Each pin chamber of a lock cylinder is closed at its outer end after driver and spring have been dropped in. This part closes it and seats the spring.

- Chamber: Ø3 mm, reamed in brass, opening into the floor of a slot 4.2 mm wide. Five chambers stand in a row at a pitch of 3.8 mm.
- The spring's seat must lie 1.5 mm inside the chamber, without measuring at assembly.
- Spring: Ø2.7 outside, Ø2.26 inside, never shorter than 2 mm in use. It must stay central while the part goes in.
- Two steel strips, each 2 mm thick, are laid side by side in the slot afterwards, their edges 0.5 mm from the slot's floor.
- Spring load: about 1 N.
- 500,000 a year, five to a lock.

A plain plug would have to be pressed to a measured depth, five times in every lock. I give it a head instead, which stops on the slot's floor and leaves the spring's seat exactly 1.5 mm down.

The head is 3.6 mm across, so neighbours at 3.8 mm pitch keep 0.2 mm between them. It is 0.4 mm thick, which fits under the strips; the strips then keep the cap from ever coming out.

The body is 3.05 mm for a press fit of 0.05 mm, with a 0.4 mm taper to start it straight. A 2.1 mm spigot, 1 mm long and chamfered, stands in the spring and holds it upright during pressing. It is too short to reach the driver. All of it is round, so it is turned from brass rod, spigot first.

The model, in FreeCAD:

```python
"""Cap. Its spigot stands in the spring, a taper leads it into the chamber, and its head stops on the slot's floor."""

import FreeCAD as App
import Part
from FreeCAD import Vector

EDGE = 0.3  # small chamfers and radii
CHAMBER_D = 3
CAP_L, CAP_TIGHT, CAP_LEAD, CAP_HEAD_D, CAP_HEAD_T, SPIGOT_D, SPIGOT_L = 1.5, 0.05, 0.4, 3.6, 0.4, 2.1, 1


def cap_outline():
    """Radii and heights, from the spigot's end to the head."""
    r, top = (CHAMBER_D + CAP_TIGHT) / 2, CAP_L + SPIGOT_L
    return [(SPIGOT_D / 2 - EDGE, top), (SPIGOT_D / 2, top - EDGE), (SPIGOT_D / 2, CAP_L), (r - CAP_LEAD / 4, CAP_L), (r, CAP_L - CAP_LEAD),
            (r, 0), (CAP_HEAD_D / 2, 0), (CAP_HEAD_D / 2, -CAP_HEAD_T)]


points = [(0, CAP_L + SPIGOT_L), *cap_outline(), (0, -CAP_HEAD_T)]
profile = Part.makePolygon([Vector(x, 0, z) for x, z in points + points[:1]])
result = Part.Face(profile).revolve(Vector(0, 0, 0), Vector(0, 0, 1), 360)
Part.show(result)
```
